Behind the last pillars of a quadcopter, one part must hold the battery plug and both antennas.

Datum: lower deck's upper face, y to the tail from the frame's centre, mm.
- Pillars at (±12.5, 73), 25 long, hexagons 6.35 over corners at their ends. The part goes on from above; the upper deck, which ends at y = 76.7, then closes the bay.
- Plug: 15.6 x 8.1 x 16, two corners bevelled, facing up and back. The narrow side between those corners, toward -x, has a recess 0.4 deep, 12 from the mouth. It is pushed and pulled at every battery change.
- Its two leads, 4.3 thick, run forward about 18 up.
- Video antenna: stem 3.6, pointing up and back. Its lead's connector needs a 3.2 hole.
- Receiver antenna: a rod 1.6 thick and 78 long with a hub 3.6 x 14, lying across the tail. Its lead runs forward from the hub and has the same connector.
- 9 a year.

Sockets and lead ways cross here at several angles, and a cutter would need a new clamping for almost every one. Powder printing in PA12 makes them all at once, and the loose powder is blown out of the bores.

A post as high as the 25 mm bay stands between the decks, with grooves that bear on the pillars' ends. Two collars go round the pillars, so the part can't move back, and the upper deck keeps it down. It needs no screws of its own.

The plug's socket leans 33° back from upright and has walls of about 2 mm. A shoulder behind the plug takes the push. Against the pull, a boss on one side has a 4 mm hole for a threaded insert, whose set screw enters the plug's recess. That recess is shallow, so the hold must be tested.

Nylon doesn't grip by stretching. Both antennas therefore lie in half-round saddles, where cable ties hold them. The lead way is 13 x 8 mm and open upward.

CAD program (CadQuery, mm):

```python
"""Tail mount. Slid down over the rear standoffs and shut in by the top plate; it carries the battery plug and both antennas.
z = 0 lies 4 below the lower deck's upper face."""

from math import cos, radians, sin, tan
import cadquery as cq

PLATE_T = 2
STANDOFF_L = 25
Z_BOTTOM = 2
Z_ARM = Z_BOTTOM + PLATE_T
Z_TOP = Z_ARM + STANDOFF_L
PRINT_PLAY, PLUG_HOLE = 0.2, 3.2  # the hole passes a U.FL plug
STANDOFFS = [(12.5, -71), (15, -29.5), (15, 26.5), (12.5, 73)]  # left side, nose to tail
STANDOFF_AF = 5.5
STANDOFF_D = STANDOFF_AF / cos(radians(30))
TAIL_W = 20
TAIL_SIDE = [(76.9, Z_ARM, 0), (87, Z_ARM, 0), (87, 9, 0), (84, 12.5, 1.5), (89.5, 15, 2), (89, 20, 2), (86, 21.3, 0), (86.8, 24.5, 0), (78.7, Z_TOP, 0), (76.9, Z_TOP, 0)]
TAIL_COLLAR_D, TAIL_COLLAR = 9.6, (12.5, 20)
TAIL_POST_W, TAIL_POST_FRONT = 22, STANDOFFS[-1][1] - TAIL_COLLAR_D / 2  # the post's grooves bear on the standoffs' ends
PLUG_TOP, PLUG_LEAN = (91.8, 42), 33  # y, z of the mouth
PLUG_W = 15.6
PLUG_T = 8.1
PLUG_L = 16
PLUG_BEVEL = 2.4
PLUG_PROUD = 7
PLUG_WALL = 2.1
PLUG_SCREW_AT = 12
PLUG_BOSS_D = 8
PLUG_BOSS_H = 2.5
INSERT_D = 4
LEAD_WAY = (13, 8, 22.4, 82.5)  # width, height, level and end of the way for the battery leads, open upward through the post
ANTENNA_FOOT, ANTENNA_RISE = (79.2, 15.1), 33
ANTENNA_D = 3.6
ANTENNA_TUBE_D = 7.6
ANTENNA_TUBE_L = 15
DIPOLE_AT = (87, 7.3)
DIPOLE_D = 1.6
DIPOLE_HUB_D = 3.6
DIPOLE_HUB_L = 14
DIPOLE_TUBE_D, DIPOLE_TUBE_L, DIPOLE_LEAD_SLANT = 6.4, 34, 15
SADDLE_L = 4.5


def rounded(corners, plane="XY"):
    """The outline through a list of corners, each rounded by its radius."""
    outline = cq.Workplane(plane)
    for i, (x, y, r) in enumerate(corners):
        p = cq.Vector(x, y)
        a = (cq.Vector(*corners[i - 1][:2]) - p).normalized()
        b = (cq.Vector(*corners[(i + 1) % len(corners)][:2]) - p).normalized()
        half = a.getAngle(b) / 2
        start = p + a * (r / tan(half)) if r else p
        outline = outline.lineTo(start.x, start.y) if i else outline.moveTo(start.x, start.y)
        if r:
            middle = p + (a + b).normalized() * (r / sin(half) - r)
            end = p + b * (r / tan(half))
            outline = outline.threePointArc((middle.x, middle.y), (end.x, end.y))
    return outline.close()


def rounded_rect(w, h, r):
    return cq.Sketch().rect(w, h).vertices().fillet(r)


def mirrored(points):
    return [(side * x, y) for x, y in points for side in (1, -1)]


def polar(radius, angle):
    return radius * cos(radians(angle)), radius * sin(radians(angle))


ACROSS = "YZ"  # side outlines: y and z
PLUG_PLANE = cq.Plane((0, *PLUG_TOP), (1, 0, 0), (0, *polar(1, 90 - PLUG_LEAN)))
PLUG_SCREW_PLANE = cq.Plane(PLUG_PLANE.toWorldCoords((-TAIL_W / 2 - PLUG_BOSS_H, 0, -PLUG_SCREW_AT)), PLUG_PLANE.yDir, (-1, 0, 0))
ANTENNA_PLANE = cq.Plane((0, *ANTENNA_FOOT), (-1, 0, 0), (0, *polar(1, ANTENNA_RISE)))
DIPOLE_PLANE = cq.Plane((0, *DIPOLE_AT), (0, 0, -1), (1, 0, 0))  # its y points to the tail
DIPOLE_LEAD_PLANE = cq.Plane((0, *DIPOLE_AT), (0, 0, 1), (*polar(1, -90 - DIPOLE_LEAD_SLANT), 0))


def plug_section(grow=0):
    """XT60: the two corners at the minus end, toward -x, are bevelled, so that it mates one way only."""
    w, t, b = PLUG_W / 2 + grow, PLUG_T / 2 + grow, PLUG_BEVEL
    return [(b - w, -t, 0.5), (w, -t, 0.5), (w, t, 0.5), (b - w, t, 0.5), (-w, t - b, 0.5), (-w, b - t, 0.5)]


def saddle(plane, d):
    """Half a disc, with its flat side toward the plane's +y."""
    return cq.Workplane(plane).moveTo(-d / 2, 0).threePointArc((0, -d / 2), (d / 2, 0)).close()


x, y = STANDOFFS[-1]
low, high = TAIL_COLLAR
way_w, way_h, way_z, way_end = LEAD_WAY

tail = (
    rounded(TAIL_SIDE, ACROSS)
    .extrude(TAIL_W / 2, both=True)
    # the post stands between the plates
    .union(cq.Workplane("XY", origin=(0, y, Z_ARM)).rect(TAIL_POST_W, TAIL_COLLAR_D).extrude(STANDOFF_L))
    .union(cq.Workplane("XY", origin=(0, y, low)).slot2D(2 * x + TAIL_COLLAR_D, TAIL_COLLAR_D).extrude(high - low))
    .union(
        cq.Workplane(PLUG_PLANE)
        .workplane(offset=-PLUG_PROUD)
        .placeSketch(rounded_rect(TAIL_W, PLUG_T + 2 * PLUG_WALL, 1.2))
        .extrude(PLUG_PROUD - PLUG_L - PLUG_WALL)
    )
    .union(cq.Workplane(PLUG_SCREW_PLANE).circle(PLUG_BOSS_D / 2).extrude(-PLUG_BOSS_H - 1))
    .union(cq.Workplane(ANTENNA_PLANE).circle(ANTENNA_TUBE_D / 2).extrude(ANTENNA_TUBE_L))
    .union(saddle(ANTENNA_PLANE, ANTENNA_TUBE_D).extrude(ANTENNA_TUBE_L + SADDLE_L))
    .union(saddle(DIPOLE_PLANE, DIPOLE_TUBE_D).extrude(DIPOLE_TUBE_L / 2, both=True))
)

tail = (
    tail.cut(cq.Workplane("XY").pushPoints(mirrored([(x, y)])).circle((STANDOFF_D + PRINT_PLAY) / 2).extrude(2 * Z_TOP))
    # room for the top plate
    .cut(cq.Workplane("XY", origin=(0, TAIL_SIDE[0][0] - 10, Z_TOP)).box(2 * TAIL_W, 10, 10, centered=(True, False, False)))
    .cut(rounded(plug_section(PRINT_PLAY), PLUG_PLANE).extrude(-PLUG_L))
    # the plug's shoulder stays round the leads
    .cut(cq.Workplane(PLUG_PLANE).workplane(offset=-PLUG_L).placeSketch(rounded_rect(way_w, 5.5, 2)).extrude(-6))
    .cut(
        cq.Workplane("XZ", origin=(0, way_end, way_z))
        .placeSketch(rounded_rect(way_w, way_h, 2))
        .extrude(way_end - TAIL_POST_FRONT)
    )
    .cut(
        cq.Workplane("XY", origin=(0, TAIL_SIDE[0][0] - TAIL_COLLAR_D, way_z))
        .box(way_w, TAIL_COLLAR_D, way_h, centered=(True, False, False))
    )
    .cut(cq.Workplane(PLUG_SCREW_PLANE).circle(INSERT_D / 2).extrude(-TAIL_W / 2))
)
for d, length in ((ANTENNA_D + PRINT_PLAY, ANTENNA_TUBE_L + SADDLE_L), (PLUG_HOLE, -ANTENNA_TUBE_L)):
    tail = tail.cut(cq.Workplane(ANTENNA_PLANE).circle(d / 2).extrude(length))
for d, length in ((DIPOLE_HUB_D + PRINT_PLAY, DIPOLE_HUB_L + 2 * PRINT_PLAY), (DIPOLE_D + PRINT_PLAY, DIPOLE_TUBE_L)):
    tail = tail.cut(cq.Workplane(DIPOLE_PLANE).circle(d / 2).extrude(length / 2, both=True))
# way for the receiver's coaxial lead
tail = tail.cut(cq.Workplane(DIPOLE_LEAD_PLANE).circle(PLUG_HOLE / 2).extrude(TAIL_W + 2))

result = tail
```
